- Joins a ball nut to the slide that it lifts and lowers.
- Datum: x = y = 0 on the screw's axis, z = 0 on the nut's flange face, which bears from below.
- Nut: body 24 mm across, 30 long; flange holes for M4 at x ±13.9, y ±8. It must be free to find the screw's axis before tightening.
- Slide: flat face at y -22, 8 thick, screwed from its far side. A rail covers that side from x -21 to -9.
- Force 680 N along z, either way.
- Room: x -22 to 31, back to y 31, up to z 31.
- Two per machine, 400 a year.

A plain 6061 block does this, 40 wide, 42 deep and 30 high, milled with the nut's seat and threads in one set-up so that they stay square.

The bore is 24.5 mm for the 24 mm nut. That 0.25 mm all round lets the nut settle on the screw before its four M4 screws are tightened; a close fit would force the screw sideways. The walls beside and behind the bore are 7.75 mm.

The slide's screws can't be symmetrical, because the rail covers the left side. I put them at x -4 and 14. An 8 mm head seat at -4 ends at -8, 1 mm clear of the rail. They stand 16 mm apart in height. The force acts 22 mm from the slide, so it tips the block with 15 N m, and the two farther screws each see about 300 N. Their threads are only 7.2 deep, which keeps the drill out of the bore.

CAD program (FreeCAD, mm):

```python
"""Nut housing."""

import math
import FreeCAD as App
import Part
from FreeCAD import Vector

UP = Vector(0, 0, 1)
BACK = Vector(0, 1, 0)


def grid(xs, ys, zs):
    """Every point with one of these x, y and z; a single number stands for itself."""
    xs, ys, zs = (v if isinstance(v, (list, tuple)) else [v] for v in (xs, ys, zs))
    return [Vector(x, y, z) for x in xs for y in ys for z in zs]


def pair(half, middle=0):
    return [middle - half, middle + half]


def sin(angle):
    return math.sin(math.radians(angle))


def cos(angle):
    return math.cos(math.radians(angle))


PITCH = {3: 0.5, 4: 0.7, 5: 0.8, 6: 1, 8: 1.25}  # ISO metric coarse
LEAD_IN = 0.5
SCREW_Y = -31
SUPPORT_W = 40
NUT_D = 24
NUT_BODY_L = 30
NUT_TAIL = 20
NUT_SEAT = NUT_D + 0.5
NUT_SCREWS = grid(pair(16 * cos(30)), pair(16 * sin(30)), 0)
SLIDE_Y = -53
NUT_HOUSING_SCREWS = grid([-4, 14], SLIDE_Y - SCREW_Y, pair(8, NUT_BODY_L / 2))


def block(x, y, z):
    """A box between these limits."""
    return Part.makeBox(x[1] - x[0], y[1] - y[0], z[1] - z[0], Vector(x[0], y[0], z[0]))


def drill(part, spots, way, d, depth):
    return part.cut([Part.makeCylinder(d / 2, depth, spot, way) for spot in spots])


def seat(part, spots, way, d, depth):
    """A bored seat with its lead-in."""
    part = drill(part, spots, way, d, depth)
    return part.cut([Part.makeCone(d / 2 + LEAD_IN, d / 2, LEAD_IN, spot, way) for spot in spots])


def blind_tap(part, spots, way, size, depth):
    """A thread of that depth, in a hole drilled three pitches deeper."""
    part = drill(part, spots, way, size, depth)
    return drill(part, spots, way, round(size - PITCH[size] + 0.001, 1), depth + 3 * PITCH[size])


housing = block(pair(SUPPORT_W / 2), (SLIDE_Y - SCREW_Y, NUT_TAIL), (0, NUT_BODY_L))
housing = seat(housing, grid(0, 0, 0), UP, NUT_SEAT, NUT_BODY_L)
housing = blind_tap(housing, NUT_SCREWS, UP, 4, 8)
housing = blind_tap(housing, NUT_HOUSING_SCREWS, BACK, 4, 7.2)

result = housing
Part.show(result)
```
